A shaft joins a tracked robot's two flippers and turns them together. All positions are from the robot's middle, alike on both sides unless noted.

- Drive: a sleeve of 20.03 mm bore, with an 8 mm cross pin at 42 mm left of the middle.
- Bearings: bushes of 20.04 mm bore, from 271 to 282.5.
- Seals: O-rings of 19.5 mm inside diameter at 269.7. They are slid on over the shaft's ends, which must not cut them.
- Flippers: hubs with a 15 mm square socket from 283 to 299. An M6 screw on the axis holds each one on.
- Both flippers must stand at the same angle.
- Load: 164 N m; a clutch slips at 230 N m, which may all go to one side.
- Wet, gritty surroundings. 60 a year.

Ground 42CrMo4 bar of 20 mm gives the running surface without further work. Only the ends are turned; the squares are then milled, and the cross hole reamed, with the shaft lying in vees. Nickel plating keeps rust off.

The squares are 14.9 mm, for 0.1 mm of play in the sockets, and each flat is held within 0.05, which keeps the flippers in phase. They are the weakest plain section: 230,000 / (0.208 x 14.9³) is about 330 MPa in shear, so the bar must be quenched and tempered.

The square's corners would scrape the O-rings. They are turned down to 19.2 mm, which passes clear through a 19.5 mm ring. A 15° cone then lifts the ring on to the full diameter.

The shaft is 597.8 mm long, so each end stops 0.1 mm short of its hub's outer face. The M6 screw therefore clamps the hub against the shoulder behind the square.

CAD program (build123d, mm):

```python
"""Flipper shaft."""

import math
from build123d import *

PITCH = {2: 0.4, 2.5: 0.45, 3: 0.5, 4: 0.7, 5: 0.8, 6: 1, 8: 1.25, 10: 1.5, 12: 1, 15: 1, 16: 1, 20: 1.5}
LEAD_IN = 0.5
SHAFT_D = 20
SHAFT_SQUARE = 15
SHAFT_THREAD = (6, 12)
SQUARE_PLAY = 0.1
SHAFT_END_D, SHAFT_LEAD_ANGLE = 19.2, 15  # the O-ring passes clear over the square's corners, and rides up a cone on to the shaft (ISO 3601-2)
FLIPPER_HUB_S = (283, 299)
FLIPPER_DRIVE_Y, FLIPPER_PIN, FLIPPER_PIN_Z = -98, (8, 36), 56
X, Y, Z = Vector(1, 0, 0), Vector(0, 1, 0), Vector(0, 0, 1)
CUT = Mode.SUBTRACT
HANGING = (Align.CENTER, Align.CENTER, Align.MAX)


def outline(*corners):
    """A polygon; a third number rounds that corner."""
    with BuildSketch() as sketch:
        Polygon(*[c[:2] for c in corners], align=None)
        for x, y, r in (c for c in corners if len(c) > 2 and c[2]):
            fillet(sketch.vertices().sort_by_distance((x, y))[0], r)
    return sketch.sketch


def extrude_along(axis, sketch, start, end, mode=Mode.ADD):
    plane = {"x": Plane.YZ.offset(start), "y": Plane.XZ.offset(-start), "z": Plane.XY.offset(start)}[axis]
    extrude(plane * sketch, amount=end - start, dir={"x": X, "y": Y, "z": Z}[axis], mode=mode)


def half_section(profile):
    """(radius, z) of a turned profile that is given as (diameter, z); a third number chamfers that corner."""
    corners = [Vector(p[0] / 2, p[1]) for p in profile]
    points = []
    for k, (p, corner) in enumerate(zip(profile, corners)):
        neighbours = corners[k - 1], corners[(k + 1) % len(corners)]
        points += [corner + (n - corner).normalized() * p[2] for n in neighbours] if len(p) > 2 else [corner]
    return [(p.X, p.Y) for p in points]


def turn(profile, mode=Mode.ADD, at=Plane.XY):
    revolve(at * (Plane.XZ * outline(*half_section(profile))), Axis(at.origin, at.z_dir), mode=mode)


def mouths(spots, out):
    return Locations(*[Plane(p, z_dir=out).location for p in spots])


def drill(spots, out, d, depth):
    with mouths(spots, out):
        Cylinder(d / 2, depth, align=HANGING, mode=CUT)


def tap(spots, out, m, depth):
    """A blind thread; its core hole goes three pitches deeper."""
    drill(spots, out, m, depth)
    drill(spots, out, round(m - PITCH[m], 1), depth + 3 * PITCH[m])


SHAFT_HALF, SHAFT_FLATS = FLIPPER_HUB_S[1] - 0.1, SHAFT_SQUARE - SQUARE_PLAY
SHAFT_LEAD_S = FLIPPER_HUB_S[0] - (SHAFT_D - SHAFT_END_D) / 2 / math.tan(math.radians(SHAFT_LEAD_ANGLE))
SHAFT_END = [(SHAFT_D, SHAFT_LEAD_S), (SHAFT_END_D, FLIPPER_HUB_S[0]), (SHAFT_END_D, SHAFT_HALF, LEAD_IN), (0, SHAFT_HALF)]
FLIPPER_SHAFT_PROFILE = [*[(d, -s, *edge) for d, s, *edge in reversed(SHAFT_END)], *SHAFT_END]

with BuildPart() as shaft:
    turn(FLIPPER_SHAFT_PROFILE)
    with BuildSketch() as flats:
        Rectangle(2 * SHAFT_D, 2 * SHAFT_D)
        Rectangle(SHAFT_FLATS, SHAFT_FLATS, mode=CUT)
    for side in (-1, 1):
        extrude_along("z", flats.sketch, side * FLIPPER_HUB_S[0], side * SHAFT_HALF, CUT)
        tap([(0, 0, side * SHAFT_HALF)], Z * side, *SHAFT_THREAD)
    drill([(0, SHAFT_D / 2, FLIPPER_DRIVE_Y + FLIPPER_PIN_Z)], Y, FLIPPER_PIN[0] + 0.02, SHAFT_D)

result = shaft.part
```
